- Turns dosed water into steam for a small steriliser.
- Datum: the middle of its base, z up.
- Four screw-in cartridge heaters of 1,100 W: M18 x 2 thread, 16 mm across, 150 mm long, fitted from above.
- Water comes in at z = 30 and steam leaves at z = 170, both on the +x side through G1/4 unions.
- Pt100 probe from above: M10 x 1, stem 6 x 60 mm, to read the metal.
- Thermal cut-out on the +y side at z = 150: M4 stud, 18 mm flat base.
- Earth lead on top, M5.
- Held from below by three M5 screws on a 30 mm radius, at 60, 180 and 300 degrees from +x.
- The water is demineralised. The inside must open for cleaning through a G3/4 plug.
- 2.1 bar working, 2.8 bar at most. Metal to about 200 °C.
- 300 a year.

Water arrives in short doses and should flash at once, so the body must store heat and carry it quickly from heaters to water. A solid aluminium block does both. Stainless steel conducts about a tenth as well. The block is 90 mm round bar, 200 mm long, sawn, then drilled and tapped. Every hole is straight, so no casting tool is needed.

A 24.5 mm bore runs down the middle to 22 mm above the base and is closed by the G3/4 plug. The four heaters stand round it on a 30 mm radius, with 9.7 mm of metal between heater and bore, so the heat comes in evenly. The steam port passes between two heaters into the bore, and the water port runs in below their ends.

The probe's well lies midway between two other heaters and reads the metal, not the steam. Unions and cut-out sit on spot faces 24 mm wide and 2 mm deep, because they cannot seat on a round side. About 2.8 kg of metal remains, storing 2.5 kJ for each kelvin.

The part in OpenSCAD (millimetres):

```openscad
// Generator.

$fn = 96;
eps = 0.01;

G14 = 13.16;
G14_CORE = 11.8;
G34 = 26.44;
G34_CORE = 24.5;
GEN_R = 45;
GEN_L = 200;
CARTRIDGE_D = 16;
CARTRIDGE_L = 150;
SPOT_D = 24;
SPOT_DEEP = 2;
M5 = 5;

// Taps: thread diameter, thread depth, core diameter, core depth
PANEL_TAP = [M5, 12, 4.2, 15];
CUTOUT_TAP = [4, 8, 3.3, 11];
BOILER_TAP = [G34, 15, G34_CORE, 178];
CARTRIDGE_TAP = [18, 13, CARTRIDGE_D, CARTRIDGE_L + 2];
UNION_TAP = [G14, 14, G14_CORE, GEN_R];
PROBE_TAP = [10, 12, 9, 14];
PROBE_WELL = [6.1, 62];

// Drilled down from z = 0
module hole(d, depth) {
    translate([0, 0, -depth])
        cylinder(d = d, h = depth + eps);
}

module tapped(tap) {
    hole(tap[0], tap[1]);
    hole(tap[2], tap[3]);
}

// A tapped hole in a flat spot on the round side, z = 0 at the spot's floor
module spotted(tap) {
    cylinder(d = SPOT_D, h = SPOT_DEEP + eps);
    tapped(tap);
}

difference() {
    cylinder(r = GEN_R, h = GEN_L, $fn = 192);

    // Ports
    for (z = [30, 170])
        translate([GEN_R - SPOT_DEEP, 0, z])
            rotate([0, 90, 0])
                spotted(UNION_TAP);

    // Cutout
    translate([0, GEN_R - SPOT_DEEP, 150])
        rotate([-90, 0, 0])
            spotted(CUTOUT_TAP);

    // Top end: boiler, probe, cartridges and earth
    translate([0, 0, GEN_L]) {
        tapped(BOILER_TAP);

        translate([-30, 0, 0]) {
            tapped(PROBE_TAP);
            hole(PROBE_WELL[0], PROBE_WELL[1]);
        }

        for (angle = [45 : 90 : 315])
            rotate([0, 0, angle])
                translate([30, 0, 0])
                    tapped(CARTRIDGE_TAP);

        translate([0, -36, 0])
            tapped(PANEL_TAP);
    }

    // Feet
    for (angle = [60 : 120 : 300])
        rotate([0, 0, angle])
            translate([30, 0, 0])
                rotate([180, 0, 0])
                    tapped(PANEL_TAP);
}
```
